Liquid runs onto this spinning piece and leaves its edge as fine droplets. It sits on a motor shaft that points down: 6 mm in diameter, with a flat 0.6 mm deep over the last 7 mm and an M3 thread in its end. With the shaft's end as datum, the motor's housing is 11 mm above, and a feed pipe lets the liquid out 3 mm above and 11 mm off the axis. It turns at 16,000 rpm and gets up to 4 litres a minute; the motor gives 0.15 N m continuously. The liquid is pesticide, sometimes with solvents. Crews change the piece in the field when it is chipped. We use 2,400 a year, plus spares.

Droplet size comes from rim speed, and torque from flow and radius. At a 35 mm radius the rim runs at 59 m/s, and 4 L/min takes 0.067 kg/s × 1,676 × 0.035² = 0.14 N m. The motor gives 0.15, so 70 mm is about as large as it can be.

I mould it in acetal, which is light and resists the usual chemicals. Spinning stresses the 2 mm plate by only about 4 MPa at its hole.

Eighteen ribs, 1.2 mm wide and 2 high, run from a radius of 20 mm to 34 and bring the liquid up to speed. They start outside the point where the pipe lets it out.

The 11 mm hub has a bore with a flat, so the shaft drives it without relying on friction. The shaft's end stands on the plate, and one M3 screw from below holds the disc. The gate is at the centre of the plate's underside, with a sprue 3 mm across there, and drilling the 3.4 mm screw hole removes it. So the disc fills evenly all round, which helps its balance, and the edge that sheds the droplets has no gate mark.

CAD program (CadQuery, mm):

```python
"""Atomiser disc. z = 0 is the plate's underside; the shaft comes from above and ends at z = 2."""

import math
import cadquery as cq

CLEARANCE = {3: 3.4, 4: 4.5, 5: 5.5, 6: 6.6}
BLEND_R = 1  # at the hub's foot
SPINNER_SHAFT = 6
DISC_D = 70
DISC_T = 2
DISC_RIBS = 18
DISC_RIB_FROM = 20

DISC_HUB_H, SHAFT_FLAT = 7, 0.6

hub_r = (SPINNER_SHAFT + 5) / 2
hub_tip = hub_r - DISC_HUB_H * math.tan(math.radians(1))
hub = cq.Workplane(obj=cq.Solid.makeCone(hub_r, hub_tip, DISC_HUB_H))

ribs = (
    cq.Workplane("XY", origin=(0, 0, DISC_T))
    .polarArray((DISC_RIB_FROM + DISC_D / 2 - 1) / 2, 0, 360, DISC_RIBS)
    .slot2D(DISC_D / 2 - DISC_RIB_FROM - 1, 1.2)
    .extrude(2)
)

# takes the motor's 6 mm shaft with its flat
bore_r = SPINNER_SHAFT / 2 + 0.03
flat_x = SPINNER_SHAFT / 2 - SHAFT_FLAT + 0.03
flat_y = math.sqrt(bore_r**2 - flat_x**2)
shaft = (
    cq.Workplane("XY", origin=(0, 0, DISC_T))
    .moveTo(flat_x, flat_y)
    .threePointArc((-bore_r, 0), (flat_x, -flat_y))
    .close()
    .extrude(DISC_HUB_H)
)

result = (
    cq.Workplane("XY")
    .circle(DISC_D / 2)
    .extrude(DISC_T)
    .union(hub)
    .edges(
        cq.selectors.BoxSelector(
            (-hub_r - 1, -hub_r - 1, DISC_T - 0.5),
            (hub_r + 1, hub_r + 1, DISC_T + 0.5),
            boundingbox=True,
        )
    )
    .fillet(BLEND_R)
    .union(ribs)
    .cut(shaft)
    .faces("<Z")
    .workplane(origin=(0, 0, 0))
    .hole(CLEARANCE[3])
)
```
